Six of these wheels carry a dredging crawler on the lower run of its rubber tracks, so 360 are needed a year. Each turns on a fixed axle 50 mm above the track's inner face, on two 6204 bearings (47 mm outside, 14 mm wide) whose outer faces lie 22 mm either side of the wheel's middle, and needs 0.7 mm of end float. Beyond them, a 47 mm cassette seal at each end reaches out to 35.5 mm from the middle. Two rows of guide horns stand up from the track, 13 to 27 mm from its middle and 17 mm high. The side plates are 90 mm apart. On an edge a single wheel may carry half the machine, 2.3 kN, in mud and grit at up to 48 rpm.

The horns must pass under the wheel, so it runs on two rims with a groove between them. The rims are 100 mm across and lie from 28 to 40 mm off the middle, which leaves 1 mm beside the horns. The groove goes down to 62 mm, 19 mm deep, so the horns' tips have 2 mm. At 80 mm overall the wheel keeps 5 mm from each side plate.

Inside, one 47 mm bore takes bearings and seals. A small lip stops one bearing and a circlip the other, set 0.7 mm further out for the float. Under the groove 7.5 mm of wall remain round the bearings. The ends stand 4.5 mm proud of the seals and shield them from stones.

I turn it from C45 bar. The bearings' seats are bored in one chucking so that they run true, and the outside is painted.

The model, in build123d:

```python
"""Roller. Its two rims run on the rubber, either side of the track's guide horns."""

import math
from build123d import *

LEAD = 0.5
TIGHT = 0.01
CIRCLIP = {30: (28.6, 1.5), 40: (37.5, 1.75), 47: (49.5, 1.75), 62: (65, 2), 68: (71, 2.5)}  # DIN 471 and 472: groove, thickness
ROLLER_D = 100
ROLLER_HALF = 40
WHEEL_HUB = 62
WHEEL_SEAT = 22
WHEEL_FLOAT = 0.7
HORN_GAP = 28


def along(a, b, distance):
    """The point that lies so far from a toward b."""
    return tuple(p + (q - p) * distance / math.dist(a, b) for p, q in zip(a, b))


def outline(*corners):
    """A closed outline; a third number rounds that corner."""
    with BuildSketch(mode=Mode.PRIVATE) as sketch:
        with BuildLine():
            Polyline(*[c[:2] for c in corners], close=True)
        make_face()
        for c in corners:
            if len(c) > 2:
                fillet(sketch.vertices().sort_by_distance((*c[:2], 0))[0], c[2])
    face = sketch.face()
    return face if face.normal_at().Z > 0 else -face


def half_section(*corners):
    """Half of a turned piece, as (radius, z); a third number chamfers that corner."""
    points = []
    for before, c, after in zip(corners[-1:] + corners[:-1], corners, corners[1:] + corners[:1]):
        points += [along(c[:2], before[:2], c[2]), along(c[:2], after[:2], c[2])] if len(c) > 2 else [c]
    return Plane.XZ * outline(*points)


def bore_groove(d, z, tight=0):
    """The corners of a circlip's groove in a bore, going down to its seat at z."""
    groove, t = CIRCLIP[d]
    return (d / 2 - tight, z + t + 0.1), (groove / 2, z + t + 0.1), (groove / 2, z), (d / 2 - tight, z)


def wheel_bore(half):
    """Two 6204 bearings, with end play between a lip and a circlip, and a cassette seal at each end."""
    r = 47 / 2 - TIGHT
    return (r, half, LEAD), *bore_groove(47, WHEEL_SEAT + WHEEL_FLOAT, TIGHT), (r, -WHEEL_SEAT), (20.5, -WHEEL_SEAT), (20.5, -WHEEL_SEAT - 2.5), (r, -WHEEL_SEAT - 2.5), (r, -half, LEAD)


half = [(ROLLER_D / 2, ROLLER_HALF, 1), (ROLLER_D / 2, HORN_GAP, 1), (WHEEL_HUB / 2, HORN_GAP)]
with BuildPart() as roller:
    revolve(half_section(*wheel_bore(ROLLER_HALF), *[(r, -z, *c) for r, z, *c in half], *half[::-1]), Axis.Z)

result = roller.part
```
